- Hand grip that sets a stool's height. It is joined to a threaded brass insert, knurled, 28 mm across and 28 mm long, which runs on a 22.2 mm threaded post.
- Datum: the insert's lower face, which rests on a 39 mm plastic flange and carries the sitter, up to 1,600 N. The grip must not take over this load.
- At the lowest setting a metal ring, 27.5 to 31 mm across, comes down on the grip's top and must find a flat face there.
- Room: 75 mm across and 35 mm high; every millimetre of height raises the lowest seat position.
- Turned some 27 times from end to end with the clamp slack, often with damp hands. The insert must neither turn nor push out.
- Black; 20,000 a year.

Moulding nylon round the knurled insert locks the two together and gives a warm, black grip with no finishing. Glass filling stiffens it for knocks. The flange reaches under the boss and the ribs as well as the insert. If they ended flush with the brass, the grip would take a share of the weight, and all of it if the plastic came out proud. The grip's underside is therefore set back 0.3 mm from the insert's lower face, so that only brass touches the flange.

The grip is 53 mm across with six flutes 2.8 mm deep, enough for wet fingers to spin it. With the insert it is 31 mm high: the insert's 28 mm and a 3 mm top. The top reaches in to a 25 mm opening, which covers the insert's rim by 1.5 mm and clears the post by 1.4 mm all round. Its face is 33 mm across, so the 31 mm ring lands on it fully.

A solid body would sink and warp in the mould. Six pockets from below leave a skirt, a boss round the insert and six ribs, all about 3 mm thick. They draft towards the open side, and the flange hides part of them.

The part in FreeCAD (millimetres):

```python
"""Height nut."""

from math import radians, tan
import FreeCAD as App
import Part
from FreeCAD import Vector

DRAFT = 1.2
CORE_DRAFT = 2
NUT_D, NUT_H, NUT_TOP_D, NUT_SHOULDER, NUT_LOBES, FLUTE_R, FLUTE_DEPTH = 53, 31, 33, 25.5, 6, 12, 2.8
NUT_BLEND, NUT_MOUTH = 5, 25
NUT_WALL, INSERT_D, INSERT_L = 3, 28, 28
NUT_SET_BACK = 0.3  # from the insert's lower face, so that only brass touches the flange


def lean(depth, draft=DRAFT):
    return abs(depth) * tan(radians(draft))


def pin(d, z0, z1, draft=DRAFT):
    """A round boss or core that is d across at z0 and narrows toward z1."""
    return Part.makeCone(d / 2, d / 2 - lean(z1 - z0, draft), z1 - z0, Vector(0, 0, z0))


def turned(solid):
    """The solid with its seam between two lobes, so that no lobe's face is split."""
    return solid.rotated(Vector(0, 0, 0), Vector(0, 0, 1), 180 / NUT_LOBES)


def around(solid, radius):
    """One copy of the solid between each two lobes."""
    moved = solid.translated(Vector(radius, 0, 0))
    return Part.makeCompound([
        moved.rotated(Vector(0, 0, 0), Vector(0, 0, 1), (180 + 360 * i) / NUT_LOBES)
        for i in range(NUT_LOBES)
    ])


def nut_form(inset):
    """The height nut's lobed outside, or the room that lies so far inside it."""
    r = NUT_D / 2 - inset
    shoulder_r, shoulder_z = r - lean(NUT_SHOULDER), NUT_SHOULDER - inset / 2
    skirt = Part.makeCone(r, shoulder_r, shoulder_z)
    top = Part.makeCone(
        shoulder_r, NUT_TOP_D / 2 - inset / 3, NUT_H - inset - shoulder_z, Vector(0, 0, shoulder_z)
    )
    body = skirt.fuse(top)
    shoulder = [
        e for e in body.Edges
        if isinstance(e.Curve, Part.Circle) and abs(e.Curve.Center.z - shoulder_z) < 1e-4
    ]
    body = turned(body.makeFillet(NUT_BLEND - inset, shoulder))
    flute = pin(2 * (FLUTE_R + inset), 0, NUT_H, -DRAFT)
    return body.cut(around(flute, NUT_D / 2 - FLUTE_DEPTH + FLUTE_R))


# a rib has its full width at the top and narrows toward the open end
rib_foot = NUT_WALL / 2 - lean(NUT_H, 0.6)
rib = Part.Face(Part.makePolygon([
    Vector(INSERT_D / 2, -rib_foot, 0),
    Vector(INSERT_D / 2, rib_foot, 0),
    Vector(INSERT_D / 2, NUT_WALL / 2, NUT_H),
    Vector(INSERT_D / 2, -NUT_WALL / 2, NUT_H),
    Vector(INSERT_D / 2, -rib_foot, 0),
])).extrude(Vector(NUT_D / 2, 0, 0))

# six pockets between boss and skirt
hollow = (
    nut_form(NUT_WALL)
    .cut(turned(pin(INSERT_D + 2 * NUT_WALL - 0.5, 0, NUT_H, -0.5)))
    .cut(around(rib, 0))
)

result = (
    nut_form(0)
    .cut(hollow)
    .cut(Part.makeCylinder(INSERT_D / 2, INSERT_L))
    .cut(pin(NUT_MOUTH, INSERT_L, NUT_H, -CORE_DRAFT))
    .cut(Part.makeCylinder(NUT_D, NUT_SET_BACK))
)
Part.show(result)
```
